A robot's lid is a plastic skin on a 4 mm plastic panel. An actuator at one side lifts it, and two hinge arms hold it at the front. Neither plastic part may carry those forces.

Datum: the middle of the hinge line; distances run back from it, and to either side.
- The part lies on the panel, under the skin. The skin's inside stands about 246 mm to each side.
- The panel's front edge lies 58 mm back. Up to 131 mm back the panel reaches only about 226 mm to each side, and its front corners are rounded by 65 mm.
- Hinge arms rest on top, centred 107.2 mm to each side: four M4 screws each, 86 and 104 mm back, 6 mm either way from the arm's centre.
- The actuator's bracket hangs below, 193 mm to the right: two M4 screws, 117 and 135 mm back, which need threads above.
- The actuator slips at 250 N, at worst square to the lid.
- The lid reaches 680 mm back, and its flanks need support.
- Plastic and metal must be free to grow differently.
- 150 a year.

The force enters 86 mm outboard of the nearer hinge arm, so a flat bar across the lid has to bend instead of the panel. It is 80 mm wide and 4 mm thick. Less two screw holes, that gives 189 mm3, and 250 x 86 / 189 = 114 MPa. That is within the yield of 5052-H32 sheet.

From the bar's ends two legs run back beside the skin's flanks, to 376 mm behind the hinge line. They carry the lid there, and taper from about 90 mm at the root to 30 mm at the tip, as the bending falls away. Their outer edges lie 244 mm from the middle.

The whole is one flat U, cut from sheet with no fold. Eight 4.5 mm holes pass the arms' screws, and two of 5.4 mm take clinch nuts for the actuator. Being flat, it can lie on a thin bed of elastic adhesive, which lets the panel grow more than the metal.

The part in CadQuery (millimetres):

```python
"""Lid brace. Lies on the lid panel. Its bar leads the actuator's force to the hinges, and its legs carry the lid by its flanks.
x runs back, with the hinge line at x = -316; y runs to the right from the middle; the underside is z = 0."""

import cadquery as cq

PANEL_Z = 608
BRACE_T = 4
BRACE_W, BRACE_Y, BRACE_END, BRACE_LEG_W = 80, 244, 60, (90, 30)  # a leg runs back beside each flank of the lid's skin, and tapers from its root to its end
PANEL_WING = -185
HINGE_X = -316
HINGE_Y = 82
LEAF_W = 24
LID_ARM_SCREWS = [(u, v) for u in (86, 104) for v in (-6, 6)]
HINGE_PLAY = 0.2
CLEVIS_PIN_H = 25
CLEVIS_SCREW = 9
RAM_Y = 193
RAM_HEAD = (-190, PANEL_Z - CLEVIS_PIN_H)
CLINCH = {4: (5.4, 7.9, 2), 5: (6.4, 8.7, 2), 6: (8.7, 11, 4)}  # shank, body, height
CLEARANCE = {3: 3.4, 4: 4.5, 5: 5.5, 6: 6.6, 8: 9}
SIDES = (-1, 1)

LID_ARM_Y = HINGE_Y + LEAF_W + 1 + HINGE_PLAY
LID_HINGE_SCREWS = [(HINGE_X + u, j * LID_ARM_Y + v) for j in SIDES for u, v in LID_ARM_SCREWS]
HEAD_CLEVIS_SCREWS = [(RAM_HEAD[0] + i * CLEVIS_SCREW, RAM_Y) for i in SIDES]

front, wing = HINGE_X + 70, PANEL_WING + 2
(x, _), y, (root, tip) = RAM_HEAD, RAM_Y + 19, BRACE_LEG_W
half = [(front, LID_ARM_Y + 40, 30), (x - 22, y, 20), (wing, y + 10, 8), (wing, BRACE_Y, 8), (BRACE_END, BRACE_Y, 8), (BRACE_END, BRACE_Y - tip, 8), (front + BRACE_W, BRACE_Y - root, 60)]
corners = half + [(u, -v, r) for u, v, r in half[::-1]]

brace = cq.Workplane("XY").polyline([(u, v) for u, v, _ in corners]).close().extrude(BRACE_T)
for u, v, r in corners:
    brace = brace.edges("|Z").edges(cq.selectors.NearestToPointSelector((u, v, BRACE_T / 2))).fillet(r)

brace = (
    brace
    .cut(cq.Workplane("XY").pushPoints(LID_HINGE_SCREWS).circle(CLEARANCE[4] / 2).extrude(BRACE_T))
    .cut(cq.Workplane("XY").pushPoints(HEAD_CLEVIS_SCREWS).circle(CLINCH[4][0] / 2).extrude(BRACE_T))
)

result = brace
```
